Two frames of a folding stool turn on a level axis, and this piece links one leg to it. Taking the axis as datum, the leg's top centre is 78 mm away and 4.2 mm higher. The leg is 40 mm deep, leans 20° away from the axis, and its outer face splays 4° from square to it. Three 4.8 mm blind rivets enter that face: 7 and 21 mm down the leg, 12 mm towards the axis from its centre line, and 21 mm down, 12 mm away from it. A 6 mm pivot rivet joins a mating lug, 0.7 mm behind. A 5.5 mm peg on a plastic cover needs a hole 31 mm from the axis, level with it. The cover's underside is 7 mm above the axis. The pivot brings up to 895 N of thrust along with 590 N up or down. Yearly quantity: 100,000, for damp rooms.

The upright load bends the arm, and the cover allows little height, so this is a steel plate. The arm is 13.5 mm deep, which keeps it 0.25 mm under the cover, and 3.5 mm thick. Where it begins to widen, 43 mm from the axis, it sees 590 × 43 / 106 = 240 MPa plus 19 from thrust. S235 would yield, so it is S355.

From there it spreads into a pad over the leg's 40 mm face, with 4.9 mm holes for the three rivets. Just above the pad, one shallow bend takes out the 4° splay, so the lug stands square to the axis. The lug is a full round with a 6.2 mm hole, and the peg gets the same size.

It is pierced, notched, bent and cut off in a progressive die, which suits 100,000 a year. Tumbling and black paint follow.

The model, in OpenSCAD:

```openscad
/* Outer hinge plate. A pad on the leg, a bend that takes out the splay, and an arm to the pivot at the origin. */

$fn = 96;

LEG_W = 20;
LEAN = 20;  // away from the axis
SPLAY = 4;  // along the axis
LEG_X = 160.5;  // middle of a leg's top
LEG_Y = 78;
HEIGHT = 207;
RIB_H = 0.6;
TREAD = 2.2;
PEG_Y = 31;
PIVOT_DOWN = 7;
PLATE_T = 3.5;  // steel plates behind the plastic covers
PLATE_R = 6;
ARM_W = 13.5;
ARM_L = 43;
PAD = [[-20, 14], [-20, 28.5], [20, 28.5], [20, 12]];  // their seat, across and down the leg
PLATE_RIVETS = [[-12, 21], [12, 21], [12, 7]];  // three rivets
BEND_UP = 3;  // above them a bend that takes out the splay
BLIND_HOLE = 4.9;
PIVOT_D = 6;
PLAY = 0.2;
UNDER = HEIGHT - RIB_H - TREAD;
PIVOT_Z = HEIGHT - PIVOT_DOWN;
SEAT_X = (LEG_W + PLATE_T) / 2;  // middle of the sheet, from the middle of the leg
PLATE_X = LEG_X + SEAT_X * cos(SPLAY) - BEND_UP * sin(SPLAY) - PLATE_T / 2;

// a point of the pad, across and down the leg, as seen along the pivot's axis
function pad_corner(across, down) =
    let (z = SEAT_X * sin(SPLAY) - down * cos(SPLAY))
    [
        -LEG_Y + across * cos(LEAN) + z * sin(LEAN),
        UNDER - PIVOT_Z - across * sin(LEAN) + z * cos(LEAN)
    ];

PAD_CORNERS = [for (p = PAD) pad_corner(p[0], p[1])];
PLATE_OUTLINE = [[-LEG_Y, ARM_W / 2], each PAD_CORNERS, [-ARM_L, -ARM_W / 2]];

mid = PLATE_T / 2;
bend_x = PLATE_R + mid;
bend_y = -bend_x * tan(SPLAY / 2);
outer = PLATE_R + PLATE_T;

module on_leg() {
    translate([-PLATE_X, -LEG_Y, UNDER - PIVOT_Z])
        rotate([-LEAN, 0, 0])
            translate([LEG_X, 0, 0])
                rotate([0, -SPLAY, 0])
                    translate([SEAT_X, 0, 0])
                        children();
}

// lays a drawing in the YZ plane, with its thickness along x
module along_x() {
    rotate([90, 0, 90]) children();
}

// the bent sheet, seen along the leg's side
module sheet() {
    outer_arc = [for (a = [0:1:SPLAY]) [bend_x - outer * cos(a), bend_y + outer * sin(a)]];
    inner_arc = [for (a = [SPLAY:-1:0]) [bend_x - PLATE_R * cos(a), bend_y + PLATE_R * sin(a)]];
    top = outer_arc[len(outer_arc) - 1] + ARM_L * [tan(SPLAY), 1];

    on_leg()
        translate([0, 0, BEND_UP])
            rotate([90, 0, 0])
                linear_extrude(2 * (LEG_Y + ARM_W), center = true)
                    polygon([
                        [-mid, -ARM_L],
                        each outer_arc,
                        top,
                        top + PLATE_T * [cos(SPLAY), -sin(SPLAY)],
                        each inner_arc,
                        [mid, -ARM_L]
                    ]);
}

module outline() {
    along_x()
        linear_extrude(4 * PLATE_T, center = true) {
            offset(r = PLATE_R) offset(delta = -PLATE_R)  // outer corners
                offset(r = -PLATE_R) offset(delta = PLATE_R)  // inner corners
                    polygon([each PLATE_OUTLINE, [0, -ARM_W / 2], [0, ARM_W / 2]]);
            lug();
        }
}

// the arm's round end
module lug() {
    hull()
        for (y = [0, -PEG_Y])
            translate([y, 0]) circle(d = ARM_W);
}

module pivot_holes() {
    along_x()
        for (y = [0, -PEG_Y])
            translate([y, 0, 0])
                cylinder(d = PIVOT_D + PLAY, h = 4 * PLATE_T, center = true);
}

module rivet_holes() {
    on_leg()
        for (p = PLATE_RIVETS)
            translate([0, p[0], -p[1]])
                rotate([0, 90, 0])
                    cylinder(d = BLIND_HOLE, h = 4 * PLATE_T, center = true);
}

difference() {
    intersection() {
        sheet();
        outline();
    }
    pivot_holes();
    rivet_holes();
}
```
